Users of a small wafer prober place its eight contact heads by hand, to a fraction of a millimetre. They need one loose tool that fits any head and scales the hand's movement down about ten times.

Heights are from the underside of the ring that carries the heads.

- Ring: 10 mm thick. Above each head is a socket: a 6 mm bore from the top down to a ledge at 5.3 mm, then a 5 mm hole, which widens to 10 mm below 4 mm.
- Head: slides against the underside, is 3.9 mm thick and has a 3 mm through hole below the socket. It moves 2.5 mm each way and is held by friction only.
- The tool must tilt freely over that range, in any direction.
- Storage: upright in a 6.2 mm hole through a 10 mm wall.
- Bare hands, dry air, 40 a year.

The tool is a joystick with two balls. The large one, 5.96 mm across, sits on the socket's ledge as the pivot. The small one, 2.97 mm across, is 8 mm below it and enters the head's hole. The handle ends 90 mm above the pivot, so the ratio is 90 / 8, about 11 to 1.

Moving a head by 2.5 mm tilts the lever 18°. The stem must not touch the socket at that angle, so it is 2 mm thick between the balls and 3 mm just above the large one. The 8 mm grip starts 7 mm above the pivot, clear of the ring.

The step up to the grip has a second use: it rests on the rim of the storage hole, with both balls protected below.

Everything is round, so the lever is turned in one piece from 303 stainless bar, with no plating to wear off the balls. Radii of 0.6 mm ease the corners of the thin stem.

The model, in build123d:

```python
"""Setting lever. A joystick of 11 to 1: the large ball sits in the ring, the small one moves the head below.

z = 0 is the step under the grip, 7 mm above the pivot; with the lever upright in a socket, that is 13.9 mm above the ring's underside.
"""

from build123d import *

with BuildPart() as lever:
    with BuildSketch(Plane.XZ) as side:
        Polygon((0, -15), (1, -15), (1, -7), (1.5, -7), (1.5, 0), (4, 0), (4, 82), (3, 83), (0, 83), align=None)
        for d, z in ((5.96, -7), (2.97, -15)):
            with Locations((0, z)):
                Circle(d / 2)
        with Locations((0, -16)):
            Rectangle(4, 99, align=Align.MIN, mode=Mode.INTERSECT)
        fillet([v for v in side.vertices() if 0.9 < v.X < 1.6 and -14.5 < v.Y < 1], 0.6)
    revolve(axis=Axis.Z)

result = lever.part
```
